At the back of a cleaning robot, one part must hold the upper frame above the base plate and also present the charging contacts and the main switch. Datum: top of the base plate, at the machine's centre; y runs rearward.

The upper frame's underside is at height 207. It and a hinge bracket are clamped from above by two M4 screws at (±14, y 205). The base has tapped M4 holes at (±27, y 205), tightened from above before the upper frame goes on. The contact block is 14 deep, stands at height 39, takes M3 screws at x ±22 and has leads in its middle; its face belongs at y 236. The switch needs a 16 mm panel hole at height 164.

Hoses and ducts leave x −60 to 75, and the rear cover begins at y 233. On the base, two of the cover's lugs leave only x ±39 from y 209 rearward. Docking pushes with up to 100 N on the contacts; the frame adds about 75 N downward.

A C in 4 mm mild steel does all three jobs: the web carries contacts and switch, the flanges meet base and frame. It takes one laser blank and two bends, then zinc plating. No weld is needed.

The block's depth fixes the web's rear face at y 222. The flanges point forward, 26 mm deep, away from the cover. At 72 mm wide the post clears the cover's lugs by 3 mm on each side.

The docking push bends the web at the contacts: 100 × 39 × 168 / 207 = 3.2 Nm. The lead hole of 20 and two screw holes leave 45 mm of width there, a modulus of 120 mm³, so about 26 MPa.

The foot screws sit under the top flange, so that flange has two 9 mm holes above them for the screws and driver. The holes at x ±14 are tapped M4, because a nut under the flange would be awkward to hold.

The model, in CadQuery:

```python
"""Rear post. z counts from the floor: the top of the base plate, the brief's datum, is at z 176."""

import cadquery as cq

PLATE = 4
SHEET = 4
BEND_R = 4
BASE_Z = 172
UPPER_Z = 383
BASE_TOP = BASE_Z + PLATE
POST_Y = 218
POST_SCREWS, POST_FEET = [(-14, 205), (14, 205)], [(-27, 205), (27, 205)]
CONTACT_Z, SWITCH_Z = 215, 340
WIDTH, FRONT_Y = 72, 196
HEIGHT = UPPER_Z - BASE_TOP

# C-shaped bent sheet, open to the front
inside = (
    cq.Workplane("XY", origin=(0, FRONT_Y, BASE_TOP + SHEET))
    .box(WIDTH, POST_Y - FRONT_Y, HEIGHT - 2 * SHEET, centered=(True, False, False))
    .edges("|X and >Y")
    .fillet(BEND_R)
)
post = (
    cq.Workplane("XY", origin=(0, FRONT_Y, BASE_TOP))
    .box(WIDTH, POST_Y + SHEET - FRONT_Y, HEIGHT, centered=(True, False, False))
    .edges("|X and >Y")
    .fillet(BEND_R + SHEET)
    .cut(inside)
)

# Holes in the two flanges
bottom = cq.Workplane("XY", origin=(0, 0, BASE_TOP))
top = cq.Workplane("XY", origin=(0, 0, UPPER_Z - SHEET))
post = (
    post.cut(bottom.pushPoints(POST_FEET).circle(4.5 / 2).extrude(SHEET))
    .cut(top.pushPoints(POST_FEET).circle(9 / 2).extrude(SHEET))  # for the driver
    .cut(top.pushPoints(POST_SCREWS).circle(4 / 2).extrude(SHEET))
)

# Holes in the upright
back = cq.Workplane("XZ", origin=(0, POST_Y + SHEET, 0))
post = (
    post.cut(back.pushPoints([(-22, CONTACT_Z), (22, CONTACT_Z)]).circle(3.4 / 2).extrude(SHEET))
    .cut(back.pushPoints([(0, CONTACT_Z)]).circle(20 / 2).extrude(SHEET))
    .cut(back.pushPoints([(0, SWITCH_Z)]).circle(16.2 / 2).extrude(SHEET))  # 16 mm panel hole
)

result = post
```
